The end stops of a hinged brush head act on a folded bracket with two parallel sheet cheeks, 4 mm thick and 92 mm apart inside; something must tie the cheeks so that they don't tilt. Each has a 6.2 mm hole for an M6 screw, 29 mm behind the hinge axis and 24 mm above it, and a stop peg that may take 500 N at 5.6 mm outside the cheek's middle. A barrel 36 mm across fills the hinge axis between the cheeks, and the place is wet. The yearly quantity is 200.

Each peg's load tilts its cheek with 500 N × 5.6 mm = 2.8 N m. A solid bar between the cheeks resists this, because its square ends clamp flat against the sheet.

I make it from 6061-T6, milled to 92 × 12 × 16 mm and painted. With the 16 mm side upright, 2.8 N m gives about 5.5 MPa, so stiffness and room for a thread set the section, not strength. An M6 thread in each end, 14 mm deep, leaves 3 mm of metal on its thinner sides. The bar's nearest corner stays about 10 mm from the barrel, which lets water and dirt fall through.

The length matters most: both ends are milled square to 92 mm, so tightening the screws neither spreads the cheeks nor draws them in.

The model, in CadQuery:

```python
"""Bridge. The origin is the bar's middle, 29 mm behind the hinge axis and 24 mm above it; x runs along the bar, y forward, z up."""

import cadquery as cq

PITCH = {3: 0.5, 4: 0.7, 5: 0.8, 6: 1, 8: 1.25, 10: 1.5, 12: 1.75}  # ISO metric coarse
CLEVIS_HALF = 50
BRACKET_T = 4
BRIDGE_W = 12
BRIDGE_H = 16


def tapped(body, face, d, depth):
    """Blind threads, drilled three pitches deeper."""
    pitch = PITCH[d]
    body = body.faces(face).workplane(origin=(0, 0, 0)).hole(d, depth)
    return body.faces(face).workplane(origin=(0, 0, 0)).hole(d - pitch, depth + 3 * pitch)


CLEVIS_INNER = CLEVIS_HALF - BRACKET_T

bridge = cq.Workplane("XY").box(2 * CLEVIS_INNER, BRIDGE_W, BRIDGE_H)
for end in ("<X", ">X"):  # left, right
    bridge = tapped(bridge, end, 6, 14)

result = bridge
```
